The core of an oil-immersed 1600 kVA transformer has three upright limbs, and we need the two outer ones, 240 a year, each carrying the flux for 19.25 V a turn at 50 Hz with little loss and at no more than 1.7 T. Each limb joins two yokes of the same stepped section, whose centrelines lie 1290 mm apart, and the flux turns through a right angle at both joints. Over the height of its coil the limb must fit inside a round band of 280.2 mm bore, together with two steel tie plates, 80 mm wide and 10 mm thick, that lie on 2 mm liners against its front and rear faces.

The limb needs as much steel as a round bore allows, in a form that keeps eddy currents small. It is therefore stacked from 0.3 mm grain-oriented sheet, sheared from slit coil.

Seven widths, from 270 mm in the middle to 135 mm outside, step round the circle. They fill 556 cm², of which about 534 cm² is steel, so the flux density is 19.25 / (4.44 × 50 × 0.0534) = 1.62 T.

The stack ends 122 mm from the middle. With liner and tie plate that makes 134 mm, and the plate's corner lies at √(134² + 40²) = 139.8 mm, just inside the band's 140.1 mm radius.

Both ends are mitred at 45°, so the flux runs along the grain up to the joint. The widest sheets measure up to 1560 mm on the outer edge and 1020 mm at the window. The sheets are shifted lengthwise in five positions 5 mm apart, so each joint is overlapped by neighbouring sheets that carry the flux past it.

CAD program (FreeCAD, mm):

```python
"""Outer limb."""

import FreeCAD as App
import Part
from FreeCAD import Vector

PACKETS = ((270, 37), (250, 63), (230, 80), (215, 89), (195, 100), (175, 109), (135, 122))  # sheet width, outer face
LAPS = range(-10, 11, 5)  # step-lap joints: how far each step's sheets are shifted
RISE = 1290
LIMB_END = RISE / 2


def stack(sheet, wide=0, high=0):
    """Packets of laminations with cropped tips, so wide or high from joint to joint; sheet gives the outline for half a sheet's width and its lap."""
    widths = [width for width, _ in PACKETS[:0:-1] + PACKETS]
    faces = sorted(side * face for _, face in PACKETS for side in (-1, 1))
    steps = []
    for width, back, face in zip(widths, faces, faces[1:]):
        step = (face - back) / len(LAPS)  # the laps repeat every ten sheets, and are drawn once to a packet
        for k, lap in enumerate(LAPS):
            x = back + k * step
            points = [Vector(x, y, z) for y, z in sheet(width / 2, lap)]
            outline = Part.Face(Part.makePolygon(points + points[:1]))
            crop = Part.makeBox(step, wide + width, high + width, Vector(x, -(wide + width) / 2, -(high + width) / 2))
            steps.extend(outline.extrude(Vector(step, 0, 0)).common(crop).Solids)
    return steps[0].multiFuse(steps[1:]).removeSplitter()


def sheet(h, lap):
    return [(y, z + lap) for y, z in ((-h, -LIMB_END - h), (h, h - LIMB_END), (h, LIMB_END - h), (-h, LIMB_END + h))]


result = stack(sheet, high=RISE)
Part.show(result)
```
